Owners pick up the tail of this robotic mower by hand, and sometimes the whole machine. The handhold goes into a window in the rear of the plastic shell. Positions are from the centre line, behind the front axle, and above ground.

- Window: up to 160 mm wide, from 138 to 208 mm high. Half its outline runs through (0, 138), (46, 138), (70, 144), (80, 159), (79, 191), (50, 208) and (0, 208), with rounded corners.
- The shell's outer face there is about 480 mm back at the middle, and curves forward to about 463 mm at the window's sides.
- The load must go into the chassis, not the shell. The chassis offers two bosses for 4.2 mm screws, at ±32 mm, 169 mm high, with faces 454 mm back.
- 140 N upward.
- Room for four fingers, and nothing more than 2 mm proud of the shell, so that it doesn't catch on a hedge.
- Sun, rain, hosing. 20,000 a year.

A handle that stands out would catch on hedges, so this one is sunk: a shallow dish with a bar across it, and a pocket for the fingers under the bar. The pocket is about 24 mm deep at the middle and 104 mm wide at its back, which takes four fingers. The bar's face stays 0.5 mm inside the line of the shell. Its lower front edge presses on the fingers with up to 140 N, and a square one would dig into them, so it is rounded by 2 mm.

The pocket's back wall lies on the chassis bosses at 454 mm, and two screws go through it from behind. The lift itself passes into the chassis, as 70 N of shear at each screw. But the bar's edge stands 26 mm out from the bosses, which gives a tilting moment of 140 x 26 = 3640 N mm, and both screws sit at one height. The 8.4 mm bosses alone could hold that only with 3640 / (2 x 4.2) = 430 N of pull at each screw. And a flange only 0.15 mm off the shell would lean on it after 0.2° of tilt, 40 mm above the screws, with up to 3640 / 40 = 91 N.

So two upright ribs take the tilt into the chassis. They run from the back of the bar's face, over the pocket's roof, to the chassis's rear wall, which stands 437 mm back there, and reach up to 195 mm high. That is 26 mm above the screws, so the pull is only 3640 / (2 x 26) = 70 N at each. The ribs stand at ±44 mm, beside the wall's corners, where it gives least, and a web joins their upper edges, so that they can't bow. Ribs and web are 1.5 mm thick at the bar's face, which is thin enough not to leave sink marks on it, and narrow to 1.1 mm at the chassis. They end 0.12 mm short of the wall, so that the part still seats on its bosses. The tilt that closes this moves the flange's upper edge by 0.12 x 40 / 26 = 0.2 mm. The flange stands 0.5 mm off the shell, which leaves 0.3 mm for the give of wall and ribs. A thin flange laps 2.5 mm over the window's edge from outside and hides the gap. It stands 1.8 mm proud.

I mould it in ASA, which keeps its colour and toughness in the sun. Walls are 2.5 mm, and the bar is hollow from inside, which avoids sink marks. Dish and pocket narrow inward and the bar narrows outward, so the tool opens straight along the mower's length.

CAD program (CadQuery, mm):

```python
"""Grip."""

import math
import cadquery as cq
from cadquery import Edge, Solid, Vector, Wire


def tan(angle):
    return math.tan(math.radians(angle))


def flipped(points):
    return [(-p[0], *p[1:]) for p in points]


def paired(points):
    """Each place, and its twin on the other side."""
    return [*points, *flipped(points)]


def both(half):
    """A closed outline from its half at +x."""
    return [*half, *flipped([p for p in half if p[0]])[::-1]]


FLANK = [((0, -238, 116), (0, -221, 145)), ((45, -234, 114), (44, -216, 144)), ((90, -224, 112), (85, -203, 143)), ((135, -209, 111), (125, -186, 144)),
         ((175, -188, 110), (160, -169, 149)), ((205, -166, 109), (181, -156, 156)), ((221, -148, 112), (191, -145, 165)), ((225, -137, 130), (195, -133, 177)),
         ((223, -121, 166), (196, -114, 198)), ((221, -93, 202), (196, -85, 222)), ((220, -51, 228), (196, -46, 240)), ((219, 0, 238), (194, 0, 247)),
         ((210, 48, 232), (180, 46, 241)), ((194, 93, 211), (153, 92, 229)), ((178, 132, 191), (135, 136, 223)), ((173, 175, 187), (132, 180, 223)),
         ((173, 235, 187), (132, 235, 223)), ((173, 297, 187), (129, 292, 223)), ((165, 352, 186), (121, 345, 222)), ((141, 407, 196), (106, 397, 220)),
         ((104, 447, 208), (84, 433, 222)), ((55, 471, 216), (47, 456, 227)), ((0, 478, 217), (0, 463, 230))]
FLANK_DRAFT = 3
BIG = (4.2, 13, 8, 3.4, 8.4, 4.6)
COVER_WALL = 2.5
GRIP = both([(0, 138), (46, 138, 40), (70, 144, 10), (80, 159, 10), (79, 191, 10), (50, 208, 14), (0, 208)])
GRIP_BAR = both([(0, 173), (69, 174, 6), (69, 189, 6), (48, 202, 8), (0, 202)])
GRIP_POCKET = [both([(0, low), (foot, low, 6), (half, knee, 4), (half, top, 3), (0, top)]) for low, foot, half, knee, top in ((160, 44, 52, 165, 175), (142.5, 54, 72, 155, 176))]  # under the bar: its back and its mouth
GRIP_BACK, GRIP_SCREWS = 454, paired([(32, 169)])
GRIP_RIBS = both([(0, 195), (44.75, 195), (44.75, 176.5), (43.25, 176.5), (43.25, 193.5), (0, 193.5)])  # two ribs under a web, which take the lift's tilt to the chassis's rear wall
GRIP_RIBS_SIDE = [(437.5, 196), (437.7, 184), (454, 176), (480, 176), (480, 196)]  # as y and z; their ends follow the wall, 0.12 short of it
XZ, YZ = (cq.Location(cq.Plane.named(name)) for name in ("XZ", "YZ"))


def outline(points, z=0, r=0, inset=0):
    """A closed wire at height z through corners (x, y) or (x, y, radius), moved inward by inset."""
    if sum(a[0] * b[1] - b[0] * a[1] for a, b in zip(points, [*points[1:], points[0]])) < 0:
        points = points[::-1]
    corners = []
    for before, p, after in zip([points[-1], *points], points, [*points[1:], points[0]]):
        at = Vector(p[0], p[1], z)
        u, v = at - Vector(*before[:2], z), Vector(*after[:2], z) - at
        room = 0.48 * min(u.Length, v.Length)
        u, v = u.normalized(), v.normalized()
        turn = math.atan2(u.cross(v).z, u.dot(v))
        inward = Vector(0, 0, 1).cross(u + v).normalized()
        at = at + inward * (inset / math.cos(turn / 2))
        radius, half = (p[2] if len(p) > 2 else r), abs(math.tan(turn / 2))
        if radius and half > 1e-3:
            radius = max(min(radius, room / half) - inset * math.copysign(1, turn), 0.3)
            corners.append((at - u * (radius * half), at + inward * math.copysign(radius / math.cos(turn / 2) - radius, turn), at + v * (radius * half)))
        else:
            corners.append((at,))
    edges = []
    for corner, following in zip(corners, corners[1:] + corners[:1]):
        edges += [Edge.makeThreePointArc(*corner)] if len(corner) > 1 else []
        edges.append(Edge.makeLine(corner[-1], following[0]))
    return Wire.assembleEdges(edges)


def stepped(points, levels, r=0):
    """A solid through one outline at several (height, inset)."""
    return Solid.makeLoft([outline(points, z, r, inset) for z, inset in levels], True)


def along(points, y0, y1, r=0, draft=0):
    """An outline of (x, z) drawn along y, narrowing on the way by the draft."""
    return cq.Workplane(obj=stepped(points, [(-y0, 0), (-y1, abs(y1 - y0) * tan(draft))], r).moved(XZ))


def mitre(a, b, depth):
    """The move of a crease between two faces with the normals a and b when both sink by depth."""
    return (a + b) * (-depth / (1 + a.dot(b)))


def crease(points, runs):
    """A curve that leaves the middle plane square and comes back to it square."""
    ways = [Vector((points[b].x - points[a].x) / (runs[b] - runs[a]), 0, 0) for a, b in ((0, 1), (-2, -1))]
    return Edge.makeSpline(points, tangents=ways, parameters=runs, scale=False)


def creases(rows, depth=0):
    """Crease lines that run round the +x half of a body. Each row has a point of each crease, from the lowest up.
    Gives finer rows, sunk by depth, and the run along the creases at each."""
    rows, runs = [[Vector(*p) for p in row] for row in rows], [0]
    for a, b in zip(rows, rows[1:]):
        runs.append(runs[-1] + sum((p - q).Length for p, q in zip(a, b)) / len(a))
    runs = [s / runs[-1] for s in runs]
    lines = [crease(list(line), runs) for line in zip(*rows)]
    fine = [a + (b - a) * k / 2 for a, b in zip(runs, runs[1:]) for k in range(2)] + [1]
    out = []
    for s in fine:
        points, row = [line.positionAt(s, mode="parameter") for line in lines], []
        for k, line in enumerate(lines):
            way = line.tangentAt(s, mode="parameter")
            normals = [way.cross(points[i + 1] - points[i]).normalized() for i in (k - 1, k) if 0 <= i < len(points) - 1]
            row.append(points[k] + mitre(normals[0], normals[-1], depth))
        out.append(row)
    return out, fine


def banded(rows, runs):
    """A solid ruled between closed crease lines, whose halves at +x are given. The first and the last crease are level."""
    back = [1 - s for s in runs[::-1]]
    return Solid.makeLoft([Wire.assembleEdges([crease(list(line), runs), crease([Vector(-p.x, p.y, p.z) for p in line[::-1]], back)]) for line in zip(*rows)], True)


def level(point, z, way=(0, 0, 1)):
    """Where the line through a point meets the height z."""
    way = Vector(way)
    return point + way * ((z - point.z) / way.z)


def flank(depth=0):
    """The band round the shell: the upright lip, and the slope from the lip crease to the crest."""
    rows = []
    for k, (lip, crest) in enumerate(FLANK):
        before, after = Vector(*FLANK[max(k - 1, 0)][0]), Vector(*FLANK[min(k + 1, len(FLANK) - 1)][0])
        out = Vector(after.y - before.y, before.x - after.x, 0).normalized() if lip[0] else Vector(0, math.copysign(1, lip[1]), 0)
        rows.append((level(Vector(*lip), 90, Vector(0, 0, 1) - out * tan(FLANK_DRAFT)).toTuple(), lip, crest))
    rows, runs = creases(rows, depth)
    over = [crest + (crest - lip).normalized() * (13 if crest.y < 300 else 24) for _, lip, crest in rows]
    return banded([(level(foot, 80 - depth, lip - foot), lip, top, level(top, 280)) for (foot, lip, _), top in zip(rows, over)], runs)


def grip_window(inset=0):
    return cq.Workplane(obj=stepped(GRIP, [(-435, inset + 1.4), (-560, inset - 3)]).moved(XZ))


def finger_round():
    """What a 2 mm round takes off the bar's lower front edge, on which the fingers press. It follows the bar's curved face."""
    face, sections = flank(0.5), []
    for x in range(-72, 73, 16):
        inside = Edge.makeLine(Vector(x, 0, 175.6), Vector(x, 600, 175.6)).intersect(face)
        y = max(v.Y for v in inside.Vertices()) + 0.05
        z = 174.95 + (y - 456.5) / 27.5  # just under the pocket's roof
        sections.append(outline([(y - 0.3, z + 6), (y, z, 2), (y - 22, z - 0.8), (y - 22, z - 4), (y + 3, z - 4), (y + 3, z + 6)], x).moved(YZ))
    return Solid.makeLoft(sections)


def grip_body(depth=0):
    """The recess in the tail: a shallow dish, the bar that stands in it, and under that the pocket for the fingers."""
    pocket = Solid.makeLoft([outline(points, -y, inset=-depth) for points, y in zip(GRIP_POCKET, (GRIP_BACK + COVER_WALL - depth, 484))], True).moved(XZ)
    bar = cq.Workplane(obj=stepped(GRIP_BAR, [(-450, depth - 1), (-485, depth + 2)]).moved(XZ))
    handle = bar.intersect(flank(0.5 + depth)).cut(finger_round())
    return grip_window(COVER_WALL + 0.3 - depth).cut(flank(6 + depth)).cut(handle).union(pocket)


ribs_side = cq.Workplane("YZ").polyline(GRIP_RIBS_SIDE).close().extrude(50, both=True)
screws = cq.Workplane("XZ", origin=(0, GRIP_BACK - 1, 0)).pushPoints(GRIP_SCREWS).circle(BIG[5] / 2).extrude(-5)

result = (
    grip_body(COVER_WALL)
    .union(along(GRIP_RIBS, 478, 437, draft=0.25).intersect(ribs_side))
    .union(grip_window(-2.5).cut(flank(-0.5)))  # the flange stays clear of the shell when the part tilts
    .intersect(flank(-1.8))
    .cut(grip_body())
    .cut(screws)
)
```
